A small servo stands upright on this plate and drives a vertical ball screw through a flexible coupling. Datum: the screw's axis, with z 0 at the motor's flange; x left, y forward.

The motor is 40 square, with a 30 mm spigot 2.5 high, an 8 mm shaft pointing down, and two clearance holes for M4 on a 46 mm circle, at x = y. Its peak torque is 0.96 N m. The plate sits in an upright trough: floor at y -21, groove 44.1 wide and 1 deep, back wall 4 thick, where two countersunk M4 x 12 come through from behind at x ±9, z -7.5. The coupling, 19 across, ends at z -15. A slide passes in front at y 27. The bearings below take the screw's thrust. One per machine, 200 a year.

What matters is that the motor's axis meets the screw's, since the coupling forgives little. So the outline that registers in the trough and the 30 mm seat for the spigot are milled in one set-up, from 6061.

The plate is 44 mm wide, which leaves 0.1 mm in the groove. The groove is only 1 mm deep: it sets the plate's place, but the motor's torque goes into the two screws from behind. At 0.96 N m over their 18 mm that is 53 N each, a small part of what an M4 clamps with. It ends at y 20, 7 mm short of the slide. At 12 mm thick it stops 3 mm above the coupling.

The spigot seat is only 3 mm deep; below it a 22 mm hole passes the shaft. That leaves solid metal behind for the two M4 threads from the back, which run 9.5 mm deep and stay 2.5 mm under the seat's floor. Two threads on one diagonal hold the motor: at 0.96 N m over 46 mm each takes only 21 N.

The part in build123d (millimetres):

```python
"""Z motor plate. x runs left and y forward, so RIGHT points to the machine's left, FRONT to its back and BACK to its front."""

import math
from itertools import product as combinations
from build123d import *

PITCH = {2.5: 0.45, 3: 0.5, 4: 0.7, 5: 0.8, 6: 1, 8: 1.25}
TAP_DRILL = {2.5: 2.05, 3: 2.5, 4: 3.3, 5: 4.2, 6: 5, 8: 6.8}
LEAD_IN = 0.5
Z_FLOOR_Y = -21
Z_SUPPORT_HALF = 22
Z_SUPPORT_FRONT = 20
Z_PLATE_T = 12
Z_PLATE_SCREW = (9, 4.5)
Z_MOTOR_SPIGOT = 30
Z_MOTOR_PCD = 46
UP = (0, 0, 1)
RIGHT = (1, 0, 0)
FRONT = (0, -1, 0)
BACK = (0, 1, 0)


def pm(half, middle=0):
    return (middle - half, middle + half)


def grid(*values):
    """Every combination of the coordinates; each is a number or several."""
    return list(combinations(*[v if isinstance(v, (tuple, list)) else (v,) for v in values]))


def on_circle(diameter, angles):
    return [(diameter / 2 * math.cos(math.radians(a)), diameter / 2 * math.sin(math.radians(a))) for a in angles]


def facing(way, points):
    """Places on a face that looks this way: a screw's head stands there, and its hole runs in from there."""
    return [Plane(point, z_dir=way).location for point in points]


def patch(xs, ys, radius=0, mode=Mode.ADD):
    with Locations((sum(xs) / 2, sum(ys) / 2)):
        size = abs(xs[1] - xs[0]), abs(ys[1] - ys[0])
        RectangleRounded(*size, radius, mode=mode) if radius else Rectangle(*size, mode=mode)


def outline(points):
    """A sketch through corners (x, y) or (x, y, radius)."""
    area = sum(a[0] * b[1] - a[1] * b[0] for a, b in zip(points, [*points[1:], points[0]]))
    with BuildSketch() as sketch:
        Polygon(*[p[:2] for p in (points if area > 0 else points[::-1])], align=None)
        for x, y, radius in (p for p in points if len(p) == 3):
            fillet(sketch.vertices().sort_by_distance((x, y, 0))[0], radius)
    return sketch.sketch


def rounded(xs, ys, radius):
    with BuildSketch() as sketch:
        patch(xs, ys, radius)
    return sketch.sketch


def along(axis, sketch, span, mode=Mode.ADD):
    """Extrudes over a span of x (sketch in y, z), y (sketch in x, z) or z (sketch in x, y)."""
    plane, way = {"x": (Plane.YZ.offset(span[0]), RIGHT), "y": (Plane.XZ.offset(-span[0]), BACK), "z": (Plane.XY.offset(span[0]), UP)}[axis]
    extrude(plane * sketch, amount=span[1] - span[0], dir=way, mode=mode)


def turn(profile, mode=Mode.ADD):
    """Revolves corners (radius, z) about z."""
    revolve(Plane.XZ * outline(profile), Axis.Z, mode=mode)


def sink(places, profile):
    """Cuts a hole at each place; profile: its (diameter, depth) from the mouth down."""
    with BuildPart() as tool:
        turn([(0, 0), *[(d / 2, -depth) for d, depth in profile], (0, -profile[-1][1])])
    with Locations(*places):
        add(tool.part, mode=Mode.SUBTRACT)


def drill(places, diameter, depth):
    sink(places, [(diameter, 0), (diameter, depth)])


def tap(places, size, depth):
    """A blind thread, and the tap drill's run-out under it."""
    sink(places, [(size, 0), (size, depth), (TAP_DRILL[size], depth), (TAP_DRILL[size], depth + 2 * PITCH[size])])


def tap_through(places, size, depth):
    drill(places, size, depth)


def bore(places, diameter, depth):
    """A reamed or bored H7 seat with its lead-in."""
    sink(places, [(diameter + 2 * LEAD_IN, 0), (diameter, LEAD_IN), (diameter, depth)])


def face_at(z, way=UP):
    return facing(way, [(0, 0, z)])


DIAGONALS = (45, 135, 225, 315)
Z_MOTOR_HOLES = on_circle(Z_MOTOR_PCD, DIAGONALS[::2])

with BuildPart() as plate:
    along("z", rounded(pm(Z_SUPPORT_HALF), (Z_FLOOR_Y, Z_SUPPORT_FRONT), 0.5), (-Z_PLATE_T, 0))
    drill(face_at(0), 22, Z_PLATE_T)
    bore(face_at(0), Z_MOTOR_SPIGOT, 3)
    tap_through(facing(UP, [(x, y, 0) for x, y in Z_MOTOR_HOLES]), 4, Z_PLATE_T)
    tap(facing(FRONT, grid(pm(Z_PLATE_SCREW[0]), Z_FLOOR_Y, Z_PLATE_SCREW[1] - Z_PLATE_T)), 4, 9.5)

result = plate.part
```
